A motor's connector head splits along a curved seam, and this seal keeps water out of it to IP67. It lies in a closed groove 1.6 mm wide and 1.1 mm deep in the lower casting. Distances are from the point where the vertical swivel axis crosses the plug's axis. At the rear the seam is flat, 6.5 mm up, and the groove's middle follows an 11.4 mm radius round the swivel axis. It passes inside two M3 screws, which stand 4.4 mm behind that axis and 10 mm to each side, at 2.9 mm from their centres. In front the seam bends down with a 9 mm radius to an upright face 5.2 mm ahead, and the groove closes across it 11.7 mm below the point. The upper casting closes the seam metal to metal. We make 20,000 heads a year.

An O-ring would have to be forced round tight inner bends by the screws and over the step in the seam, and could lift before the head closes. I mould a seal to the groove's own path in NBR, in a tool that parts along the same curved seam.

The section is 1 mm wide and 1.45 mm high, so it stands 0.35 mm proud of the groove. Closing the seam squeezes it by 0.35 / 1.45 = 24%. Rubber keeps its volume, so it needs somewhere to go: 1.45 mm² in a groove of 1.6 × 1.1 = 1.76 mm² fills 82%, and the castings can still meet.

CAD program (CadQuery, mm):

```python
"""Hood seal."""

import cadquery as cq

SHELL_BOTTOM = -16.2
SEAM_X, SEAM_TOP, SEAM_R, SHELF_Z = -5.2, 6.5, 9, SHELL_BOTTOM - 0.2
HOOD_SCREW = (4.4, 10)
ROOM_R = 9.6
ROOM_FLOOR = -10.2
SEAL_W, SEAL_DEPTH, SEAL_PROUD, SEAL_GROOVE, SEAL_LIP = 1, 1.1, 0.35, 1.6, 0.7


def below_seam(lift=0):
    """The lower casting's side of the curved seam."""
    x = SEAM_X - lift
    return (
        cq.Workplane("XZ", origin=(0, 30, 0))
        .polyline([(-30, -40), (30, -40), (30, SEAM_TOP + lift), (x + 0.2, SEAM_TOP + lift), (x - 0.3, SHELF_Z),
                   (-30, SHELF_Z)])
        .close()
        .extrude(60)
        .edges("|Y and >Z").edges("<X")
        .fillet(SEAM_R + lift)
    )


def screw_bosses(shrink=0):
    boss = cq.Solid.makeCone(4.9 - shrink, 4.2 - shrink, 40)
    return (
        cq.Workplane("XY", origin=(HOOD_SCREW[0], 0, -20))
        .pushPoints([(0, -HOOD_SCREW[1]), (0, HOOD_SCREW[1])])
        .eachpoint(lambda loc: boss.moved(loc), useLocalCoordinates=True, combine=True)
    )


def elbow_room(grow=0):
    """The room for the wires, between the screw bosses."""
    return (
        cq.Workplane("XY", origin=(-10, 0, ROOM_FLOOR - grow))
        .slot2D(20 + 2 * (ROOM_R + grow), 2 * (ROOM_R + grow))
        .extrude(30, taper=-1)
        .faces("<Z").edges()
        .fillet(3 + grow)
        .cut(screw_bosses(grow))
    )


width = SEAL_W
proud = SEAL_PROUD

middle = SEAL_LIP + SEAL_GROOVE / 2
result = (
    elbow_room(middle + width / 2)
    .intersect(below_seam(proud))
    .cut(below_seam(-SEAL_DEPTH))
    .cut(elbow_room(middle - width / 2))
)
```
